A driverless trolley has a welded steel chassis with a base floor and a top frame. This upright joins them near the front and carries the sensors. Heights count from the base floor, other distances from the upright's axis.

- Span from the floor to the top frame's underside at 235 mm.
- Meet a cross beam whose rear face lies 12.5 mm ahead of the axis, from 0 to 25 mm high.
- Hold two sensor sheets whose rear faces lie 13 mm ahead of the axis. Their M4 screws enter from the front, in line with the axis, at 131, 148, 179 and 199 mm. Sheets and sensors weigh about 1 kg.
- Take up to 1 kN from the deck.
- Two ribs under the top frame, 25 mm deep, are welded to its front face and its outer side.
- Stay within 13.5 mm of the axis sideways, where the wall of a wheel housing passes from 35 to 68 mm high. A chassis plate passes at 16 mm.
- Indoors, dry. 600 a year.

The deck's 1 kN is a small load for any tube of this size, so the fixings and welds decide the section. I take 25 x 25 x 2 mm square tube in S235, sawn to 235 mm. It has about 180 mm² of steel, so 1 kN gives about 6 MPa. Its half width of 12.5 mm puts the front face flat against the cross beam, and clears the housing's wall by 1 mm and the plate by 3.5 mm.

The sensor screws can only be reached from the front, and a 2 mm wall would hold fewer than three turns of M4 thread. I therefore drill four 6 mm holes through the front wall alone, for M4 blind rivet nuts. A head 0.5 mm thick brings the seat to the 13 mm plane. The ends stay square for welding.

The model, in FreeCAD:

```python
"""Front post."""

import FreeCAD as App
import Part
from FreeCAD import Vector

AHEAD = Vector(0, 1, 0)
RIVET_HOLE = 6
DECK_Z = 348
DECK_T = 5
CASTOR_H = 102
PAN_T = 3
FLOOR_Z = CASTOR_H + PAN_T
TOP_Z = DECK_Z - DECK_T
POST = 25
POST_WALL = 2
TUBE_R = 3
POST_L = TOP_Z - PAN_T - FLOOR_Z
SHELF_SCREW_Z, BRACKET_SCREW_Z = (284, 304), (236, 253)


def rounded_bar(w, h, r, length):
    bar = Part.makeBox(w, h, length, Vector(-w / 2, -h / 2, 0))
    upright = [e for e in bar.Edges if e.BoundBox.ZLength > length / 2]
    return bar.makeFillet(r, upright)


def box_section(w, h, wall, length):
    outer = rounded_bar(w, h, TUBE_R, length)
    inner = rounded_bar(w - 2 * wall, h - 2 * wall, TUBE_R - wall, length)
    return outer.cut(inner)


post = box_section(POST, POST, POST_WALL, POST_L)
holes = [
    Part.makeCylinder(RIVET_HOLE / 2, POST_WALL, Vector(0, POST / 2 - POST_WALL, z - FLOOR_Z), AHEAD)
    for z in SHELF_SCREW_Z + BRACKET_SCREW_Z
]
post = post.cut(holes)

result = post
Part.show(result)
```
